- Connects one blade of an appliance inlet to a wire inside a mains adapter. Three of them are also all that holds the adapter in: 10 to 50 N in total.
- Datum: the rear end of its pocket, at the height of the blade's centre.
- The blade, 2 x 4 mm with 4 mm upright, enters from the front through a window 2.3 mm wide. Its tip stops 10.4 mm from the datum; the earth blade's stops at 7.4 mm.
- Pocket: 17.4 mm long, 6.6 mm high with its crown 3.55 mm above the datum, 5.1 mm wide at the rear and 0.36 mm less at the front. Its top and bottom are half-round.
- A stranded wire of 1.5 mm² arrives from the rear, 2.1 mm above the datum.
- Stop against pushing: a tongue that fills the pocket up to 0.4 mm above the datum, and ends 4.2 mm forward.
- Stop against pulling: a rib about 1 mm wide, from 2.5 mm above the datum upwards, starting 8.9 mm forward.
- 10 A, blade at 70 °C; 600,000 a year.

Grip and current both come from spring pressure, so the contact is 0.6 mm phosphor bronze, tinned. A progressive die folds barrel, channel and leaves as one U, with inside bends of twice the thickness.

Two leaves stand 1.5 mm apart, and the blade spreads each by 0.25 mm. For a free length of 7.1 mm and a width of 2.6 mm, the cantilever formula gives 11 N. The root yields a little, so I expect 9 N. Three contacts then hold 6 x 9 x 0.3 = 16 N. The tips flare to about 2.2 mm to catch the blade.

The floor ends in a round notch that spreads the load at the leaves' roots. Strain there is estimated at 0.5%, so repeated plugging needs a test.

The channel is 4.2 mm wide, which leaves room to follow a blade that is off centre. Its walls meet the tongue and its floor meets the rib, so neither leaf tips nor crimp act as stops. The barrel's two wings curl into the strands.

CAD program (FreeCAD, mm):

```python
"""Socket contact, drawn upside down, with its front toward -Y.

y = 0 is its rear end, 0.5 mm forward of the brief's datum; z = 0 is the outside of its floor, which lies uppermost in the pocket, 3.2 mm above the datum.
"""

import FreeCAD as App
import Part
from FreeCAD import Vector
from math import cos, radians, sin

STRIP_T = 0.6
BEND_R = 1.2
CHANNEL_W = 4.2
CHANNEL_H = 4.4
CHANNEL_L = 4.4
NOTCH_L = 3
BARREL_L, BARREL_GAP, NECK_H, WING_H, CRIMP_W, CRIMP_H, CRIMP_R, CURL_R = 3, 0.8, 2, 2.7, 3.3, 2, 1.1, 0.85
LEAF_ROOT, LEAF_IN, THROAT, FLARE, FLARE_TIP = 0.3, 12, 1.5, 20, 0.7
CHANNEL_REAR = -BARREL_L - BARREL_GAP
CHANNEL_FRONT = CHANNEL_REAR - CHANNEL_L
LEAF_Y = CHANNEL_FRONT - NOTCH_L - LEAF_ROOT
LEAF_L = ((CHANNEL_W - THROAT) / 2 - STRIP_T - (2 * BEND_R + STRIP_T) * (1 - cos(radians(LEAF_IN)))) / sin(radians(LEAF_IN))
NOTCH = [(k / 6, CHANNEL_FRONT - NOTCH_L * (k / 6) ** 1.5) for k in range(7)]  # its curve: the share of the bend, and y there


def channel(y, w, h, r):
    """The strip's section at y, bent to a U with the outside radius r: its right side, without the flat floor."""
    inner = r - STRIP_T
    x = w / 2 - r
    s = cos(radians(45))
    p = [
        Vector(x, y, 0),
        Vector(w / 2, y, r),
        Vector(w / 2, y, h),
        Vector(w / 2 - STRIP_T, y, h),
        Vector(w / 2 - STRIP_T, y, r),
        Vector(x, y, STRIP_T),
    ]
    edges = [
        Part.Arc(p[0], Vector(x + r * s, y, r - r * s), p[1]),
        Part.LineSegment(p[1], p[2]),
        Part.LineSegment(p[2], p[3]),
        Part.LineSegment(p[3], p[4]),
        Part.Arc(p[4], Vector(x + inner * s, y, r - inner * s), p[5]),
        Part.LineSegment(p[5], p[0]),
    ]
    return Part.Wire([e.toShape() for e in edges])


def crimp():
    """The right side of the B crimp: two wings curl in, meet, and squeeze the 1.5 mm2 of strands to 1.24."""
    x, z = CRIMP_W / 2, CRIMP_H - CURL_R
    p = [
        Vector(x, 0, z),
        Vector(x - 2 * CURL_R, 0, z),
        Vector(x - 2 * CURL_R + STRIP_T, 0, z),
        Vector(x - STRIP_T, 0, z),
    ]
    edges = [
        Part.Arc(p[0], Vector(x - CURL_R, 0, CRIMP_H), p[1]),
        Part.LineSegment(p[1], p[2]),
        Part.Arc(p[2], Vector(x - CURL_R, 0, CRIMP_H - STRIP_T), p[3]),
        Part.LineSegment(p[3], p[0]),
    ]
    length = Vector(0, -BARREL_L, 0)
    curl = Part.Face(Part.Wire([e.toShape() for e in edges])).extrude(length)
    return Part.Face(channel(0, CRIMP_W, z, CRIMP_R)).extrude(length).fuse(curl)


def make_contact(crimped=True):
    """A 2 mm blade spreads the leaves with 9 N each, so the three contacts hold 16 N at a friction of 0.3."""
    wall, corner, r = CHANNEL_W / 2, BEND_R + STRIP_T, BEND_R + STRIP_T / 2
    side = Part.Face(channel(CHANNEL_REAR, CHANNEL_W, CHANNEL_H, corner)).extrude(Vector(0, LEAF_Y - CHANNEL_REAR, 0))

    # the floor ends in a round notch, which spreads the leaves' load
    sections = []
    for t, y in NOTCH:
        place = App.Placement(Vector(wall - corner, y, corner), App.Rotation(Vector(0, 1, 0), 90 * (1 - t)))
        corners = [
            Vector(r - STRIP_T, -2 * NOTCH_L, 0),
            Vector(r + STRIP_T, -2 * NOTCH_L, 0),
            Vector(r + STRIP_T, 0, 0),
            Vector(r - STRIP_T, 0, 0),
        ]
        sections.append(Part.makePolygon([place.multVec(p) for p in corners + corners[:1]]))
    bend = Part.makeLoft(sections, True, False, False, 8)
    side = side.cut(bend)

    # a leaf runs in toward the blade, then flares as a lead-in
    a, b = radians(LEAF_IN), radians(FLARE)
    x = wall - STRIP_T / 2

    def across(angle):
        return Vector(cos(angle), -sin(angle), 0)

    def along(angle):
        return Vector(-sin(angle), -cos(angle), 0)

    center_in = Vector(x - r, LEAF_Y, corner)
    center_out = center_in + across(a) * (2 * r) + along(a) * LEAF_L
    edges, ends = [], []
    for offset in (STRIP_T / 2, -STRIP_T / 2):
        p = [center_in + across(t) * (r + offset) for t in (0, a / 2, a)]
        q = [center_out - across(t) * (r - offset) for t in (a, (a - b) / 2, -b)]
        tip = q[2] + along(-b) * FLARE_TIP
        edges += [Part.Arc(*p), Part.LineSegment(p[2], q[0]), Part.Arc(*q), Part.LineSegment(q[2], tip)]
        ends.append((p[0], tip))
    edges += [Part.LineSegment(ends[0][k], ends[1][k]) for k in (0, 1)]
    outline = Part.Wire(Part.sortEdges([e.toShape() for e in edges])[0])
    leaf = Part.Face(outline).extrude(Vector(0, 0, CHANNEL_H - corner))

    rear = channel(CHANNEL_REAR, CHANNEL_W, NECK_H, corner)
    if crimped:
        front = channel(-BARREL_L, CRIMP_W, CRIMP_H - CURL_R, CRIMP_R)
        barrel = crimp()
        barrel_x = CRIMP_W / 2 - CRIMP_R
    else:
        front = channel(-BARREL_L, CHANNEL_W, NECK_H, corner)
        barrel = Part.Face(channel(0, CHANNEL_W, WING_H, corner)).extrude(Vector(0, -BARREL_L, 0))
        barrel_x = wall - corner
    neck = Part.makeLoft([rear, front], True)
    side = side.multiFuse([leaf, neck, barrel])

    # the flat floor between the bends
    right = [
        (barrel_x, 0),
        (barrel_x, -BARREL_L),
        (wall - corner, CHANNEL_REAR),
        (wall - corner, CHANNEL_FRONT),
    ]
    points = [Vector(px, py, 0) for px, py in right] + [Vector(-px, py, 0) for px, py in reversed(right)]
    floor = Part.Face(Part.makePolygon(points + points[:1])).extrude(Vector(0, 0, STRIP_T))

    return floor.multiFuse([side, side.mirror(Vector(0, 0, 0), Vector(1, 0, 0))]).removeSplitter()


result = make_contact()
Part.show(result)
```
